The hand carriage of a transfer rod slides and turns on a Ø40 tube. Its front end needs a cap that centres the carriage there and ties its magnet frame to the outer sleeve. Zero is the sleeve's front face.

- Sleeve: Ø69 outside, Ø59 bore, with three M2.5 threads 8 mm deep, at 32 mm radius and 120° apart.
- Magnet frame, inside the sleeve: front face 2.4 mm back. Two Ø2.6 holes, at 24.5 mm radius and opposite each other, take 2.5 × 8 dowels. One is in line with a sleeve thread.
- Slide bush: a slit PEEK ring, Ø43.96 × 4.9, lying from 2 mm behind zero to 2.9 mm ahead.

With the drag of its brake pads, the frame passes on 2.8 N m, and 75 N forward when the carriage is pulled back. Nothing may stand more than 50 mm from the axis. The rod hangs from its port, so save weight. It is handled daily and baked at 230 °C. Build rate: 60 a year.

Weight decides the material: the cap fills about 26 cm³, so 6061 aluminium saves 0.14 kg against stainless steel. It is turned, then anodised black for handling.

A Ø58.9 spigot, 2 mm long, centres the cap in the sleeve. The Ø44 bush seat is cut in the same chucking, so the carriage runs true on the tube. Ahead of the bush the bore narrows to Ø41, which keeps the bush in and clears the tube by 0.5 mm.

Two dowel holes, reamed 0.02 mm under size, hold the dowels tight. Each passes 2,800 / (2 × 24.5) = 57 N from the frame.

The screws sit at 32 mm radius, in the middle of the sleeve's 5 mm wall. Their counterbores are 5 mm deep and leave 5.5 mm under the heads, so a 12 mm screw has 6.5 mm in the thread. At Ø6 they break out through the rim, but the heads stay inside Ø69. A 2.5 mm bevel takes the corner off where the hand pulls, and keeps the 2.5 mm high screw heads 0.3 mm below it. A 4.5 mm bevel would save 4 g, but the heads would stand up to 1.1 mm out of it, under the fingers.

The model, in build123d:

```python
"""Front cap."""

from math import radians, tan
from build123d import *

EDGE = 0.3
LOOSE_PLAY = 0.1
PRESS = 0.02  # a dowel's hole is reamed so much under
DRILL_POINT = 118
DOWEL_D = 2.5
FRONT_D, CAP_CHAMFER, CAP_BORE = 69, 2.5, 41  # the bevel stays clear above the screw heads
FRONT_CAP_L = 10.5
CAP_SCREW_R, CAP_SCREW_ANGLES = 32, (90, 210, 330)
CAP_HOLE_D = 2.7
CAP_COUNTERBORE_D = 6
FRONT_COUNTERBORE = 5
SLEEVE_BORE = 59
CAP_SPIGOT_D, CAP_SPIGOT_L = SLEEVE_BORE - LOOSE_PLAY, 2  # with room for the anodising
BUSH_SEAT_D, BUSH_SEAT_L = 44, 5
RIB_R = 24.5
DOWEL_ANGLES = (90, 270)
DOWEL_HOLE_DEPTH = 6
DOWN = (Align.CENTER, Align.CENTER, Align.MAX)
FLIP = Rot(180, 0, 0)


def axial(r, z, angles, back=False):
    """Places on a circle, their z along the axis (or against it)."""
    return [Rot(0, 0, a) * Pos(r, 0, z) * (FLIP if back else Location()) for a in angles]


def half_section(*corners):
    """Half the section of a turned piece, from (diameter, z) corners."""
    with BuildSketch(Plane.XZ) as section:
        with BuildLine():
            Polyline([(d / 2, z) for d, z in corners], close=True)
        make_face()
    return section.sketch


def rims(piece, *circles):
    """The round edges of a piece at the given (diameter, z)."""
    return [e for e in piece.edges().filter_by(GeomType.CIRCLE)
            if any(abs(2 * e.radius - d) < 1e-4 and (e.arc_center - Vector(0, 0, z)).length < 1e-4 for d, z in circles)]


def blind_hole(d, depth, thread=0, thread_depth=0):
    """The room of a drilled hole with its point, below z = 0, tapped at its mouth if a thread is given."""
    point = d / 2 / tan(radians(DRILL_POINT / 2))
    with BuildPart() as hole:
        revolve(half_section((0, 0), (d, 0), (d, -depth), (0, -depth - point)), Axis.Z)
        if thread:
            Cylinder(thread / 2, thread_depth, align=DOWN)
    return hole.part


seat = BUSH_SEAT_L - CAP_SPIGOT_L
dowel_hole = blind_hole(DOWEL_D - PRESS, DOWEL_HOLE_DEPTH)
with BuildPart() as cap:
    revolve(half_section((CAP_BORE, FRONT_CAP_L), (FRONT_D, FRONT_CAP_L), (FRONT_D, 0), (CAP_SPIGOT_D, 0), (CAP_SPIGOT_D, -CAP_SPIGOT_L),
                         (BUSH_SEAT_D, -CAP_SPIGOT_L), (BUSH_SEAT_D, seat), (CAP_BORE, seat)), Axis.Z)
    chamfer(rims(cap, (FRONT_D, FRONT_CAP_L)), CAP_CHAMFER)
    chamfer(rims(cap, (CAP_SPIGOT_D, -CAP_SPIGOT_L), (BUSH_SEAT_D, -CAP_SPIGOT_L)), EDGE)
    with Locations(axial(CAP_SCREW_R, FRONT_CAP_L, CAP_SCREW_ANGLES)):
        CounterBoreHole(CAP_HOLE_D / 2, CAP_COUNTERBORE_D / 2, FRONT_COUNTERBORE)
    with Locations(axial(RIB_R, -CAP_SPIGOT_L, DOWEL_ANGLES, back=True)):
        add(dowel_hole, mode=Mode.SUBTRACT)

result = cap.part
```
